In a robot's forearm a 0.44 kg motor lies across the link, with its body through a window in one cheek. We need the piece that joins the motor to that cheek.

Take the motor's axis as the datum, with x toward the wrist:
- The motor has a 40 mm square flange, a 30 mm pilot 2.5 mm high, and two clearance holes for M3 on a 46 mm circle, at 45° and 225°. Its flange lies level with the cheek's machined face.
- The window measures 44.1 mm along x and 41.6 mm across.
- The cheek has two M3 threads, at x = 15.5, y = ±25.
- The driven shaft is 84 mm away along x. The belt pulls the motor that way with about 50 N.
- To tension the belt the motor must move 1.25 mm either way along x.
- The motor's pulley begins 4.2 mm outside the cheek's face.

It works dry, behind a cover. Plan for 1,500 a year.

Motor flange and cheek lie in one plane, so a flat plate can bridge them. It is 3 mm S235, laser cut, tapped and zinc plated, and leaves 1.2 mm to the pulley.

The middle follows the motor's 40 mm square. Two ears reach past the window to the threads at y = ±25, which makes the plate 58.4 mm wide. Each ear has a slot along x, 3.4 mm wide with 2.5 mm between its end centres. That gives the ±1.25 mm for tensioning, and about 2.5 mm of steel remains round the slot.

A 30.2 mm hole locates the motor by its pilot. Two M3 threads in the plate take the motor's screws, which come through its flange from behind, so none of their heads stands on the belt's side.

The belt runs close to the plate and pulls along it. Its 50 N is held by the clamping of the two screws in the slots.

CAD program (FreeCAD, mm):

```python
"""Small motor plate."""

import math
import FreeCAD as App
import Part
from FreeCAD import Vector

Z = Vector(0, 0, 1)
CLEARANCE = {2.5: 2.9, 3: 3.4, 4: 4.5, 5: 5.5, 6: 6.6, 10: 11}

# the motor's face
FRAME = 40
PILOT_D = 30
BOLT_COUNT = 2
BOLT_D = 3
BOLT_CIRCLE = 46
BOLT_FIRST = 45

RUNNING_GAP = 0.1
SMALL_PLATE_T = 3
SMALL_SLOT = 2.5
SMALL_EAR = 4.2
SMALL_PLATE_SCREWS = ((15.5, 25), (15.5, -25))


def polar(radius, angle):
    return radius * math.cos(math.radians(angle)), radius * math.sin(math.radians(angle))


def hull(points, radius):
    """The convex outline that passes radius outside the points."""
    return Part.Face(Part.makePolygon([*points, points[0]])).makeOffset2D(radius)


def slot(x, y, travel, width):
    """A slot along X, through the plate."""
    h, r = travel / 2, width / 2
    a, b = Vector(x - h, y - r, 0), Vector(x + h, y - r, 0)
    c, d = Vector(x + h, y + r, 0), Vector(x - h, y + r, 0)
    wire = Part.Wire([
        Part.LineSegment(a, b).toShape(),
        Part.Arc(b, Vector(x + h + r, y, 0), c).toShape(),
        Part.LineSegment(c, d).toShape(),
        Part.Arc(d, Vector(x - h - r, y, 0), a).toShape(),
    ])
    return Part.Face(wire).extrude(Z * SMALL_PLATE_T)


def small_plate_corners():
    side = FRAME - 2 * SMALL_EAR
    (x, top), (_, bottom) = SMALL_PLATE_SCREWS
    # the frame's corners at +x lie within the outline
    return [
        Vector(-side / 2, -side / 2, 0),
        Vector(x - SMALL_SLOT / 2, bottom, 0),
        Vector(x + SMALL_SLOT / 2, bottom, 0),
        Vector(x + SMALL_SLOT / 2, top, 0),
        Vector(x - SMALL_SLOT / 2, top, 0),
        Vector(-side / 2, side / 2, 0),
    ]


plate = hull(small_plate_corners(), SMALL_EAR).extrude(Z * SMALL_PLATE_T)

cuts = [Part.makeCylinder(PILOT_D / 2 + RUNNING_GAP, SMALL_PLATE_T)]
for x, y in SMALL_PLATE_SCREWS:
    cuts.append(slot(x, y, SMALL_SLOT, CLEARANCE[BOLT_D]))

# motor screws
for k in range(BOLT_COUNT):
    x, y = polar(BOLT_CIRCLE / 2, BOLT_FIRST + 360 * k / BOLT_COUNT)
    cuts.append(Part.makeCylinder(BOLT_D / 2, SMALL_PLATE_T, Vector(x, y, 0)))

result = plate.cut(cuts)
Part.show(result)
```
